A robot's base has a box on one side with two network sockets in its flank. This part holds both sockets and fills the opening round them. 200 a year.

Measure x inward from the box's open end, z up from the floor, and depth inward from the flank at floor level.
- Opening in the flank: x 0 to 23, z 15 to 50, open at x = 0, where another piece closes it flat.
- The flank is 5 mm thick and leans inward by 1.5° as it rises.
- Sockets: 14.6 mm square, 26 long, centred at x = 11.7 and z = 24.2 and 40.8. Their faces lie at depth 2.
- Each socket has a shoulder 8 mm behind its face, standing out 1 mm on the two sides along x.
- Plugs are pushed in and pulled out by hand, and must not push the part into the box.
- Behind the flank, keep within z 12.5 to 52.5.
- Indoors; the part is visible and should look black.

The part has to seat two sockets and take a hand's pull and push, so it is a small block with two square holes. At 200 a year it is printed in PA12 powder and dyed black; no mould is needed.

The block is 8 mm thick, so each socket's shoulder rests on its back while the socket's face lies flush with the front. The holes are 15.1 mm square, 0.25 mm a side for adhesive, with a 1.5 mm web between them. The outside leaves the same 0.25 mm to the opening.

A brim stands out 2 mm behind the flank at the top, the bottom and the inner end, and stops the block from being pulled out. It begins 0.1 mm behind the wall at the opening's top, where the lean brings the wall furthest in. The fourth side has no brim, so the part slides in from the open end and finishes flush there. Adhesive takes the push of a plug.

The part in CadQuery (millimetres):

```python
"""Jack frame.

The origin lies in the front face, midway between the sockets: at the brief's x 11.7, z 32.5 and depth 2.
X runs toward the box's open end, Y up, and Z out of the flank.
WINDOW_X, JACK_X and BOX_END are measured from the robot's upright axis toward the open end, and WINDOW_Z from the floor.
"""

import math
import cadquery as cq

PRINT_PLAY = 0.25  # a side, where a printed piece is glued in
BASE_WALL = 5
BASE_DRAFT = 1.5
BOX_END = 127
WINDOW_X = 104
WINDOW_Z = (15, 50)
JACK_X = 115.3
JACK_W = 14.6
JACK_PITCH = 16.6
FRAME_T = 8


def block(x0, x1, y0, y1, z0, z1):
    return cq.Workplane("XY", origin=(x0, y0, z0)).box(x1 - x0, y1 - y0, z1 - z0, centered=False)


LEAN = math.tan(math.radians(BASE_DRAFT))

left, right, half = WINDOW_X - JACK_X + PRINT_PLAY, BOX_END - JACK_X, (WINDOW_Z[1] - WINDOW_Z[0]) / 2 - PRINT_PLAY
frame = block(left, right, -half, half, -FRAME_T, 0).edges("|Z and <X").chamfer(1.2)
brim = block(left - 2, right, -half - 2, half + 2, -FRAME_T, 2 - BASE_WALL - WINDOW_Z[1] * LEAN - 0.1)  # the brim behind the wall
sockets = (
    cq.Workplane("XY")
    .rarray(JACK_PITCH, JACK_PITCH, 1, 2)
    .rect(JACK_W + 2 * PRINT_PLAY, JACK_W + 2 * PRINT_PLAY)
    .extrude(2 * FRAME_T, both=True)
)

result = frame.union(brim).cut(sockets)
```
